- Main support of a small camera mast, between a base plate and a disc.
- Datum: the post's centre on the plate's top; x forward, y left.
- The plate is 4 mm thick, with 5 mm of free height beneath it.
- The disc's underside is 117 mm above the plate. The disc is 4 mm thick, 3 mm under the tube.
- On the disc stands a clear tube, 32 mm outside and 26 mm inside, centred at x 12, y −9. It is cemented on before the mast is taken apart for service. A 16 mm hole above it lets a tool in.
- Load: 50 N forward, 297 mm above the plate. Two thin stays help; do not count on them.
- Visible, indoors. One per robot, five robots a year.

With flat faces at both ends and nothing in between, the post is a length of bar: black acetal, 25 x 40 mm, sawn to 117 mm and tapped. Acetal takes threads directly and weighs about half as much as aluminium.

The push gives 50 x 297 = 14,850 N mm at the foot. Across the 25 mm side that is 3.6 MPa, very little for acetal.

The tube decides where the screws go. Two M5 threads at each end lie diagonally, at (6, −9) and (−6, 9). At the top, the first falls inside the tube, where a key reaches it through the hole above; the second stands clear outside. The foot repeats the pattern, and flat button heads fit into the 5 mm below the plate.

Without the stays, the harder-worked foot screw pulls with about 700 N. The threads are 15 mm deep, and 16 mm screws fill 12 or 13 mm of them.

CAD program (FreeCAD, mm):

```python
"""Mast post."""

import FreeCAD as App
import Part
from FreeCAD import Vector

BASE_Z, BASE_T, DECK_T = 67, 4, 3
UPRIGHT_H = 135
BASE_TOP = BASE_Z + BASE_T
DECK_Z = BASE_TOP + UPRIGHT_H
DECK_TOP = DECK_Z + DECK_T
PILLAR_H = 30
MAST_PLATE_T = 4
MAST_PLATE_Z = DECK_TOP + PILLAR_H
MAST_FOOT = MAST_PLATE_Z + MAST_PLATE_T
LOWER_Z = 360
POST = (25, 40)
POST_SCREWS, POST_TAP = [(6, -9), (-6, 9)], 15  # the first stands in a tube's recess, where the key reaches it from above

high = LOWER_Z - MAST_FOOT
post = Part.makeBox(*POST, high, Vector(-POST[0] / 2, -POST[1] / 2, 0))
holes = [
    Part.makeCylinder(5 / 2, POST_TAP, Vector(x, y, z))  # M5
    for x, y in POST_SCREWS
    for z in (0, high - POST_TAP)
]
post = post.cut(holes)

result = post
Part.show(result)
```
